This pinion sits on the servo motor that turns a robot arm about its base. All distances are from the motor's mounting face.

The shaft is 35 mm in diameter, from a shoulder at 5 mm to its end at 79 mm. It has a key 10 wide and 63 long, centred at 42 mm, and an M8 thread in its end for a screw with a 45 mm washer. The pinion meets a wheel of 112 teeth, module 2.5, 20° pressure angle, whose teeth lie between 52 and 77 mm. The centre distance is 175 mm. Both turn in grease, and the pinion has a bore of 84 mm to itself.

The motor gives 35 N m, 88 at peak, in both directions, and runs at up to 3,000 rpm. Play must stay small, since it shows at the gripper. Yearly need: 400.

A centre distance of 175 mm with 112 teeth of module 2.5 leaves 28 teeth, a pitch diameter of 70 mm. At peak the teeth carry 88 N m / 35 mm = 2.5 kN, and the load reverses all day. So the pinion is hobbed from 16MnCr5 and case hardened, and its flanks and bore are ground afterwards.

The teeth run from 50 to 79.5 mm. They overlap the wheel by at least 2 mm at each end, so small errors in axial position don't narrow the contact. Each tooth is 0.08 mm thin for backlash.

A 56 mm hub goes back to the shaft's shoulder, which leaves more than 6 mm of steel over the keyway. The pinion ends 0.5 mm beyond the shaft, so the end washer clamps the pinion and not the shaft. The tip diameter of 75 mm clears the 84 mm bore by 4.5 mm all round.

The part in build123d (millimetres):

```python
"""J1 pinion."""

import math
from collections import namedtuple
from build123d import *

KEYWAY = {14: (5, 3, 2.3), 17: (5, 3, 2.3), 19: (6, 3.5, 2.8), 35: (10, 5, 3.3), 60: (6, 3.5, 2.8), 100: (10, 5, 3.3)}
CORD = 2.5
GROOVE_DEPTH = 1.9


def ring_of(circle, angles):
    """Points on a bolt circle: so many at even steps, or at the angles listed."""
    if isinstance(angles, int):
        angles = [(k + 0.5) * 360 / angles for k in range(angles)]
    return [(circle / 2 * math.cos(math.radians(a)), circle / 2 * math.sin(math.radians(a))) for a in angles]


def corners_of(width, height):
    return [(x * width / 2, y * height / 2) for x, y in ((1, 1), (-1, 1), (-1, -1), (1, -1))]


def moved(plane, x=0, y=0, z=0, turn=0):
    """A plane shifted along its own axes and turned about its normal."""
    return Plane(plane.location * Location((x, y, z), (0, 0, turn)))


class Motor(namedtuple("Motor", "name label torque peak frame stack diagonal length cap cap_length plug_at spigot circle screw flange_t shaft shaft_length kg")):
    """Servo motor with brake and encoder. z = 0 is its mounting face, and the shaft points to +z."""

    holes = property(lambda m: ring_of(m.circle, 4))
    end_screw = property(lambda m: 8 if m.shaft > 20 else 6)
    key_length = property(lambda m: 63 if m.shaft > 20 else 25)
    # A wide flange has an O-ring in its face. A narrow one has no room there: its ring lies on the floor of the spigot's recess
    wide = property(lambda m: m.frame > m.spigot + 20)
    ring = property(lambda m: m.spigot + 6 if m.wide else m.spigot - CORD)
    recess = property(lambda m: SPIGOT_H + (1 if m.wide else GROOVE_DEPTH))


M180 = Motor("Motor 180", "frame 180, 400 V 21 A 5.5 kW at 1500 rpm", 35, 88, 180, 180, 233, 268, 92, 46, 188, 114.3, 200, 12, 18, 35, 79, 32)
SHAFT_SHOULDER = 5  # from a motor's face
SPIGOT_H = 3
Gears = namedtuple("Gears", "module pinion wheel width")
G1 = Gears(2.5, 28, 112, 25)
BACKLASH = 0.08  # off each tooth
J1_MOTOR_Z = 372
J1_GEAR_Z = 295


def outline(points):
    """A face from its corners, (x, y) or (x, y, radius)."""
    spots, edges, bends = [Vector(*p[:2]) for p in points], [], []
    for k, (here, corner) in enumerate(zip(spots, points)):
        back, on = (spots[k - 1] - here).normalized(), (spots[(k + 1) % len(spots)] - here).normalized()
        half, radius = math.radians(back.get_angle(on)) / 2, corner[2] if len(corner) > 2 else 0
        leg = radius / math.tan(half) if radius else 0
        crown = here + (back + on).normalized() * (radius / math.sin(half) - radius) if radius else None
        bends.append((here + back * leg, crown, here + on * leg))
    for (start, crown, end), following in zip(bends, bends[1:] + bends[:1]):
        if crown is not None:
            edges.append(Edge.make_three_point_arc(start, crown, end))
        if (following[0] - end).length > 1e-6:
            edges.append(Edge.make_line(end, following[0]))
    face = Face(Wire(edges))
    return face if face.normal_at().Z > 0 else -face


def panel(width, height, radius=0, x=0, y=0):
    return outline([(x + u, y + v, radius) for u, v in corners_of(width, height)])


def disc(diameter, x=0, y=0):
    return Face(Wire.make_circle(diameter / 2, Plane((x, y, 0))))


def prism(plane, face, start, end, draft=0, edge=0, mode=Mode.ADD):
    """Extrudes a face along the plane's normal. It narrows toward its end by the draft, and may be rounded there."""
    way = plane.z_dir * math.copysign(1, end - start)
    section = plane.offset(start) * (face if end > start else -face)
    solid = Solid.extrude_taper(section, way * abs(end - start), draft) if draft else Solid.extrude(section, way * abs(end - start))
    if edge:
        solid = solid.fillet(edge, solid.faces().sort_by(Axis((0, 0, 0), way))[-1].edges())
    add(solid, mode=mode)


def round_solid(plane, profile):
    """The solid that a profile of (radius, z) corners makes about the plane's normal."""
    section = Plane(plane.origin, plane.x_dir, -plane.y_dir) * outline(profile)
    return Solid.revolve(section, 360, Axis(plane.origin, plane.z_dir))


def turned(plane, profile, at=((0, 0),), mode=Mode.ADD):
    add([round_solid(moved(plane, x, y), profile) for x, y in at], mode=mode)


Turned = namedtuple("Turned", "outside inside")


def lathe_body(piece):
    inside = piece.inside or [(0, piece.outside[0][1]), (0, piece.outside[-1][1])]
    turned(Plane.XY, piece.outside + inside[::-1])


def bore_profile(diameter, start, end, lead=0.5):
    r = diameter / 2
    return [(r + lead, start), (r, start + lead), (r, end - lead), (r + lead, end)]


Gear = namedtuple("Gear", "module teeth start end bore blank")  # the teeth run from start to end


def tooth_outline(module, teeth):
    """Involute teeth of 20 degrees, one of them on +x."""
    pitch, pressure = module * teeth / 2, math.radians(20)
    base, tip, root = pitch * math.cos(pressure), pitch + module, pitch - 1.25 * module

    def half_angle(r):
        rolled = math.acos(min(base / r, 1))
        return (math.pi * module / 2 - BACKLASH) / (2 * pitch) + math.tan(pressure) - pressure - math.tan(rolled) + rolled

    def at(r, angle):
        return Vector(r * math.cos(angle), r * math.sin(angle))

    step, form, edges = 2 * math.pi / teeth, max(base, root + 0.3 * module), []
    radii, foot = [form + (tip - form) * k / 4 for k in range(5)], min(half_angle(form) + 0.22 * module / root, 0.47 * step)
    for middle in (k * step for k in range(teeth)):
        up, down = ([at(root, middle + side * foot)] + [at(r, middle + side * half_angle(r)) for r in radii] for side in (-1, 1))
        edges += [Edge.make_spline(up), Edge.make_line(up[-1], down[-1]), Edge.make_spline(down[::-1]), Edge.make_line(down[0], at(root, middle + step - foot))]
    return Face(Wire(edges))


def pinion(g, m, start, end, hub):
    """It runs from the shoulder of the motor's shaft to the end of its teeth."""
    tip, low = g.module * (g.pinion + 2) / 2, SHAFT_SHOULDER
    outside = [(hub / 2 - 0.5, low), (hub / 2, low + 0.5), (hub / 2, start), (tip, start), (tip, end)]
    return Gear(g.module, g.pinion, start, end, m.shaft, Turned(outside, bore_profile(m.shaft, low, end)))


J1_PINION = pinion(G1, M180, J1_MOTOR_Z - J1_GEAR_Z - G1.width - 2, M180.shaft_length + 0.5, 56)


def hub_keyway(bore, start, end):
    width, _, depth = KEYWAY[bore]
    prism(Plane.XY, panel(bore / 2 + depth, width, 0, (bore / 2 + depth) / 2), start, end, mode=Mode.SUBTRACT)


gear = J1_PINION

root = gear.module * (gear.teeth / 2 - 1.25)
with BuildPart() as wheel:
    lathe_body(Turned([(min(r, root - 1), z) for r, z in gear.blank.outside], gear.blank.inside))
    extrude(Plane.XY.offset(gear.start) * Face(tooth_outline(gear.module, gear.teeth).outer_wire(), [disc(2 * root - 4).outer_wire()]), gear.end - gear.start, (0, 0, 1))
    hub_keyway(gear.bore, gear.blank.inside[0][1], gear.blank.inside[-1][1])

result = wheel.part
```
